- Left half (+x) of a robot's head shell; 5 a year. A projector shines inside, and no light may show through.
- Datum: tilt axis at the middle, y rearward, z up.
- Right half at x = 0, lined up by 3 x 12 mm dowels at y, z = (-30, 218), (35, 222), (-59, -5).
- Frame behind y = 52: M3 screws at x, z = (58, 84), (28, 201).
- Rear cover behind y = 60 down to z = 48, then behind a slope to y = 0 at z = 22, and behind y = 0 below that: M3 screws at (55, 58), (63, 152).
- Mask: tabs with M2 inserts, mouths at y = -30, at (54, 40), (67, 172).
- Ear pod: oval foot 104 high, 80 long, seated at x = 70 about y = 14, z = 107; M3 inserts 60 apart along y; a 5 x 8 mm speaker plug at y = 14, z = 92 reaches 8 mm inside.
- Camera: 11 mm snout at x = 0, z = 196; M2 screw at x = 11, y = -73.
- Neck: ball of 48 mm radius, up to z = 19; below z = 0 a tube, which widens from 48 mm radius to 51 at z = -37; the head nods ±12 degrees.
- Load: 50 N rearward on the crown, z = 232.

Six neighbours fasten to one curved wall, most of them inside it, so I want bosses pointing inward with no thought for mould or supports. That means PA12 powder printing, with a 3.5 mm wall. White nylon lets light through, so the inside is painted matt black. Paint does not close the gaps: the flat joints at x = 0 and with the rear cover have no lap, and 0.5 mm stays open round the camera's snout, so with paint alone light would show at each. Once the halves are together, black cloth tape, 20 mm wide and 0.3 mm thick, goes along the inside of the joint at x = 0, over the dowels' bosses too. It is trimmed to 14 mm between the camera's two bosses, which leave 15 mm, and cut out at the camera's hole. The snout gets a black foam sleeve, 11 x 14 mm, cut aslant to reach from the camera to the sloping wall, where it covers the edge of the 12 mm hole by 1 mm all round. The cover must come off, so its joint gets a lip: black felt, 1 mm thick and 16 mm wide, half its width glued inside this half's rear edge and half standing out into the cover, notched at the screws. The glued half is trimmed round the ear pod's pocket, which leaves it 2.4 mm of wall at the narrowest.

The neck opening is an oval, 101 mm wide and 111 long. It leaves 2.5 mm beside the ball, where nothing moves, and 7.5 mm in front and behind, where the nod needs it. At the joints the felt brings the gap at the side down to 1.5 mm, and the tape the one in front to 7.2 mm.

The crown push presses the two upper bosses of the whole helmet on the frame with 50 x 148 / 117 = 63 N, so about 32 N falls on this half. Its boss there runs up into the crown. The two lower screws share a pull of 63 - 50 = 13 N.

The ear pod sits in a pocket 0.6 mm larger all round, with a 3 mm floor and a 13 mm hole for the plug. The edge round the face is rounded to 1.5 mm.

The part in build123d (millimetres):

```python
"""Helmet left."""

import math
from functools import cache
from itertools import accumulate, pairwise
from build123d import *

HELMET_WALL = 3.5
HEAD_ROWS = [
    (-12, 44, -58, -8, 32, 2.2), (-2, 53, -64, -8, 50, 2.2), (10, 60, -71, -8, 67, 2.3), (29, 68, -83, -8, 88, 2.4),
    (52, 74, -93, -8, 108, 2.5), (76, 78, -97, -8, 122, 2.5), (113, 81, -98, -8, 134, 2.5), (160, 82, -99, -8, 133, 2.5),
    (180, 80, -98, -8, 124, 2.5), (193, 76, -91, -6, 113, 2.4), (205, 67, -79, -3, 99, 2.3), (218, 51, -58, 2, 77, 2.1),
    (228, 28, -28, 6, 48, 2), (234, 4, 3, 8, 14, 2),
]
RIM_BLEND = 1.5
BROW_AT, BROW_LEAN, BROW_TIP = (0, -96, 184.5), 28, (6, 5)  # middle of the brow, lean of its rim, half width and height of the point under it
BROW = [(-5, -0.3), (0, 0), (12, 1), (25, 4.5), (45, 14), (58, 23), (69, 28), (90, 33)]  # seen along the rim
FACE_OPENING = [(-108, 205), (-84, 204), (-66, 200), (-52, 193), (-42, 183), (-38, 160), (-42, 115), (-43, 72), (-44, 46), (-53, 25), (-62, 12), (-70, 6), (-82, 3)]  # (y, z)
CAMERA_Z, CAMERA_HOLE_D = 196, 12  # a foam sleeve on the camera's snout shuts the hole to light
HEAD_SPLIT = [(0, -30), (0, 22), (60, 48), (60, 250)]  # (y, z): helmet in front, rear cover behind; a felt lip inside shuts the joint to light
HEM = [(-54, -14), (-44, -11.5), (-32, -9), (-12, -4.5), (0, -3), (38, 1), (62, 3)]  # (y, z): a land under the helmet
THROAT = (50.5, 55.5)  # half axes of the helmet's opening for the neck
POD_Y, POD_Z, POD_X = 14, 107, 70  # middle of an ear pod, and its seat in the helmet
POD_ROWS = [(-4, 52, -40, 0, 40, 2.4), (9, 52, -40, 0, 40, 2.4), (17, 50, -39, 0, 39, 2.4), (24, 45, -36, 0, 36, 2.4), (28, 38, -31, 0, 31, 2.3), (31, 26, -21, 0, 21, 2.2), (32, 16, -13, 0, 13, 2)]
POD_BEAD = (2.5, 1.2)  # on the helmet, round a pod's seat: how far it reaches from the pod, and its height
CLEAR = {2: 2.4, 2.5: 2.9, 3: 3.4, 4: 4.5}
INSERT_DEEP = 7.5
LUG, BOSS_D, SPIGOT_H = 3, 9, 1.5  # plastic under a screw's head; bosses, whose ends enter the mating shell
BULKHEAD_Y = 52
BULKHEAD_SPOTS = [(s * x, z) for x, z in ((58, 84), (28, 201)) for s in (1, -1)]
COVER_Y, COVER_SPOTS = HEAD_SPLIT[-1][0], [(s * x, z) for x, z in ((55, 58), (63, 152)) for s in (1, -1)]
MASK_Y, MASK_SPOTS = -30, [(s * x, z) for x, z in ((54, 40), (67, 172)) for s in (1, -1)]
CAMERA_Y, CAMERA_PITCH = -73, 22
DOWEL_HOLE = 3.3
DOWEL_L = 12
DOWEL_SPOTS = [(-30, 218), (35, 222), (-59, -5)]
POD_PITCH = 60
SPEAKER_PLUG, PLUG_HOLE = (-15, 0, -25), 13  # from the speaker's face: its plug reaches into the helmet
UP = (0, 0, 1)
DOWN = (0, 0, -1)
FORE = (0, -1, 0)
AFT = (0, 1, 0)
PLUS_X = (1, 0, 0)
SIDES, ALL, CUT, KEEP = (1, -1), (-400, 400), Mode.SUBTRACT, Mode.INTERSECT
PODS = [Plane((s * POD_X, POD_Y, POD_Z), UP, (s, 0, 0)).location for s in SIDES]


def facing(way, points):
    """Places whose z axes point that way: a screw's head, or an insert's mouth."""
    return [Plane(point, z_dir=way).location for point in points]


def upright(spots, y):
    return [(x, y, z) for x, z in spots]


def lifted(places, by):
    return [place * Pos(0, 0, by) for place in places]


BULKHEAD_SEATS, COVER_SEATS = facing(AFT, upright(BULKHEAD_SPOTS, BULKHEAD_Y)), facing(AFT, upright(COVER_SPOTS, COVER_Y + SPIGOT_H))
MASK_SEATS = facing(AFT, upright(MASK_SPOTS, MASK_Y))
CAMERA_SEATS = facing(AFT, [(s * CAMERA_PITCH / 2, CAMERA_Y, CAMERA_Z) for s in SIDES])
POD_SEATS = facing(DOWN, [(0, s * POD_PITCH / 2, 0) for s in SIDES])


def oval(z, half, front, mid, back, n, count=28):
    """Points round one row, from the back by way of +x."""
    points = []
    for k in range(count):
        s, c = math.sin(math.pi * (2 * k + 1) / count), math.cos(math.pi * (2 * k + 1) / count)
        r = (abs(s) ** n + abs(c) ** n) ** (-1 / n)
        points.append(Vector(half * r * s, mid + r * c * (back - mid if c > 0 else mid - front), z))
    return points


def even(rings, count):
    """Rings at even steps, on smooth curves through the given ones."""
    steps = [sum((q - p).length for p, q in zip(a, b)) / len(a) for a, b in pairwise(rings)]
    rates = [[(q - p) / h for p, q in zip(a, b)] for (a, b), h in zip(pairwise(rings), steps)]
    slopes = [rates[0], *([(p * g + q * h) / (g + h) for p, q in zip(a, b)] for (a, b), (h, g) in zip(pairwise(rates), pairwise(steps))), rates[-1]]
    out = []
    for i in range(count):
        s, k = i * sum(steps) / (count - 1), 0
        while k < len(steps) - 1 and s > steps[k]:
            s, k = s - steps[k], k + 1
        t, h = s / steps[k], steps[k]
        out.append([a * ((1 + 2 * t) * (1 - t) ** 2) + p * (t * (1 - t) ** 2 * h) + b * (t * t * (3 - 2 * t)) + q * (t * t * (t - 1) * h)
                    for a, b, p, q in zip(rings[k], rings[k + 1], slopes[k], slopes[k + 1])])
    return out


def lofted(rings, inset=0, count=16):
    """A smooth solid through rings of points; inset moves its skin inward."""
    rings, skin = even(rings, count), []
    for k, ring in enumerate(rings):
        below, above = rings[max(k - 1, 0)], rings[min(k + 1, count - 1)]
        ring = [p - (above[i] - below[i]).cross(ring[(i + 1) % len(ring)] - ring[i - 1]).normalized() * inset for i, p in enumerate(ring)]
        if k in (0, count - 1):
            ring = [Vector(p.X, p.Y, sum(q.Z for q in ring) / len(ring)) for p in ring]
        skin.append(ring)
    middle = rings[count // 2]
    run = [0, *accumulate((b - a).length for a, b in pairwise([*middle, middle[0]]))]
    return Solid.make_loft([Wire([Edge.make_spline(ring, periodic=True, parameters=[s / run[-1] for s in run])]) for ring in skin])


@cache
def head_body(inset=0):
    return lofted([oval(*row) for row in HEAD_ROWS], inset, 24)


def prism(plane, curve, corners, start, end):
    """A solid from start to end along the plane's normal: a spline through curve, closed by lines through corners."""
    with BuildPart() as solid:
        with BuildSketch(plane.offset(start)):
            with BuildLine():
                if curve:
                    Spline(*curve)
                Polyline(*curve[-1:], *corners, (curve or corners)[0])
            make_face()
        extrude(amount=end - start, dir=plane.z_dir)
    return solid.part


def block(x, y, z):
    """A box between three pairs of limits."""
    return Solid.make_box(*(max(v) - min(v) for v in (x, y, z)), Plane((min(x), min(y), min(z))))


def rod(at, way, d, length):
    """A cylinder that starts at a point."""
    return Solid.make_cylinder(d / 2, length, Plane(at, z_dir=way))


def rods(places, d, depth, over=0):
    """At each place, a cylinder that goes in by depth and stands out by over."""
    return [place * rod((0, 0, over), DOWN, d, depth + over) for place in places]


def insert_holes(places, size=3):
    return rods(places, size + 1, INSERT_DEEP)


def ribs(places, d, depth):
    """At each place, a boss that a web ties outward to the shell's wall."""
    spots = [place.position for place in places]
    return [block((p.X - math.copysign(d / 2, p.X), math.copysign(ALL[1], p.X)), (p.Y, p.Y - depth), (p.Z - d / 2, p.Z + d / 2)) for p in spots]


def head_shell(body, room):
    with BuildPart() as shell:
        add(body)
        add(room, mode=CUT)
        with BuildSketch(Plane.XY.offset(-20)):
            Ellipse(*THROAT)
        extrude(amount=42, mode=CUT)
        add(prism(Plane.YZ, HEM, [(HEM[-1][0], -20), (HEM[0][0], -20)], -80, 80), mode=CUT)
    return shell.part


def helmet_side():
    return prism(Plane.YZ, [], [*HEAD_SPLIT, (-150, HEAD_SPLIT[-1][1]), (-150, HEAD_SPLIT[0][1])], -100, 100)


def pod_seat(grown, start):
    _, half, front, mid, back, n = POD_ROWS[0]
    with BuildPart() as seat:
        with BuildSketch(Plane.XY.offset(start)):
            with BuildLine():
                Spline(*oval(0, half + grown, front - grown, mid, back + grown, n), periodic=True)
            make_face()
        extrude(amount=30, dir=UP)
    return PODS[0] * seat.part


@cache
def make_helmet_left():
    """The half on +x, which is the robot's left."""
    low, high = BULKHEAD_SEATS[0], BULKHEAD_SEATS[2]
    mask_lugs, cover_seats = lifted(MASK_SEATS[::2], LUG), COVER_SEATS[::2]
    with BuildPart() as room:
        add(head_body(HELMET_WALL))
        add([pod_seat(0.6 + LUG, -LUG), *rods(CAMERA_SEATS[:1], 7, 30)], mode=CUT)
        add(ribs([low], BOSS_D, 10) + ribs(mask_lugs, 8, LUG) + ribs(lifted(cover_seats, -SPIGOT_H), BOSS_D, 10), mode=CUT)
        add([block((high.position.X - BOSS_D / 2, high.position.X + BOSS_D / 2), (BULKHEAD_Y - 10, BULKHEAD_Y), (high.position.Z - BOSS_D / 2, ALL[1])),
             *[block((-1, DOWEL_L / 2 + 3), (y - 5, y + 5), (z - math.copysign(3.5, z), math.copysign(ALL[1], z))) for y, z in DOWEL_SPOTS]], mode=CUT)
    with BuildPart() as opening:
        add(prism(Plane.YZ, FACE_OPENING, [(-130, FACE_OPENING[-1][1]), (-130, FACE_OPENING[0][1])], -100, 100))
        add(Pos(BROW_AT) * Rot(-BROW_LEAN, 0, 0) * prism(Plane.XZ, BROW, [(BROW[-1][0], -250), (BROW[0][0], -250)], -200, 60), mode=KEEP)
    with BuildPart() as bead:
        add(head_body(-POD_BEAD[1]))
        add(pod_seat(POD_BEAD[0], 0), mode=KEEP)
        add(head_body(1), mode=CUT)
    with BuildPart() as body:
        add(head_body())
        add(block((0, ALL[1]), ALL, ALL), mode=KEEP)
        add(opening.part, mode=CUT)
        fillet(body.edges(Select.NEW).sort_by(Axis.X)[-2:], RIM_BLEND)
    with BuildPart() as half:
        add(head_shell(body.part, room.part))
        add(bead.part)
        add(helmet_side(), mode=KEEP)
        add(Pos(BROW_AT) * prism(Plane.XZ, [], [(0, -BROW_TIP[1]), (1, -BROW_TIP[1]), (BROW_TIP[0], 0.5), (0, 0.5)], -4.5, -1.5))
        add(rods(cover_seats, BOSS_D - 1, SPIGOT_H + 1))
        add([pod_seat(0.6, 0), rod((0, CAMERA_Y, CAMERA_Z), FORE, CAMERA_HOLE_D, 30)], mode=CUT)
        add([*insert_holes([low, high, *cover_seats]), *insert_holes(CAMERA_SEATS[:1], 2), *rods(mask_lugs, CLEAR[2], LUG),
             *rods([PODS[0] * seat for seat in POD_SEATS], CLEAR[3], 1, LUG + 1), PODS[0] * rod((*SPEAKER_PLUG[:2], 1), DOWN, PLUG_HOLE, LUG + 2),
             *[rod((0, y, z), PLUS_X, DOWEL_HOLE, DOWEL_L / 2 + 1) for y, z in DOWEL_SPOTS]], mode=CUT)
    return half.part


result = make_helmet_left()
```
